Steel rule dies get dropped and knocked on their corners, and this guard protects the corners of a plywood die base, 260 × 280 mm and 18 mm thick, that weighs about 1 kg. The base can be cut to suit it within 30 mm along each edge from the corner and 12 mm in from the edge. In use a plate passes 5.8 mm above the base, which itself lies flat on another, so the guard must stay within the base's thickness and outline; it should not come off in handling. Four to a die makes 600 a year, and there is no budget for a mould.

With no mould and 600 a year, printing in PA12 fits: it is tough and takes knocks without chipping. The guard has one constant outline, 18 mm high, so it prints flat on the bed without supports and ends flush with both faces of the base.

A band 3.5 mm thick wraps the corner, with legs 24 mm long. Its outside is rounded to 8 mm over the full height, as a sharp corner would take a knock on one point and be 6.8 mm thick across the diagonal; with the inside at 4.5 mm, that keeps the wall even.

Glue on two flat legs could peel. Each leg therefore ends in a hook that turns inward to 9 mm from the edge, and sits in a matching slot in the plywood. The hooks hold the guard against being pulled off outward, and the glue keeps it from sliding up or down. All of it stays within the room allowed.

The model, in CadQuery:

```python
"""Corner guard."""

import cadquery as cq

BOARD = (260, 280, 18)
GUARD_LEG = 24
GUARD_T = 3.5
GUARD_R = 8
HOOK = 9


def guard_outline(gap=0):
    """A band round a corner of the board, with a hook at each end; its seat in the board leaves a gap for glue."""
    end, hook, wall = GUARD_LEG + gap, GUARD_LEG - GUARD_T - gap, GUARD_T + gap
    return (
        cq.Workplane("XY")
        .moveTo(GUARD_R, 0)
        .lineTo(end, 0)
        .lineTo(end, HOOK + gap)
        .lineTo(hook, HOOK + gap)
        .lineTo(hook, wall)
        .lineTo(GUARD_R, wall)
        .tangentArcPoint((wall, GUARD_R), relative=False)
        .lineTo(wall, hook)
        .lineTo(HOOK + gap, hook)
        .lineTo(HOOK + gap, end)
        .lineTo(0, end)
        .lineTo(0, GUARD_R)
        .tangentArcPoint((GUARD_R, 0), relative=False)
        .close()
    )


guard = guard_outline().extrude(BOARD[2])

result = guard
```
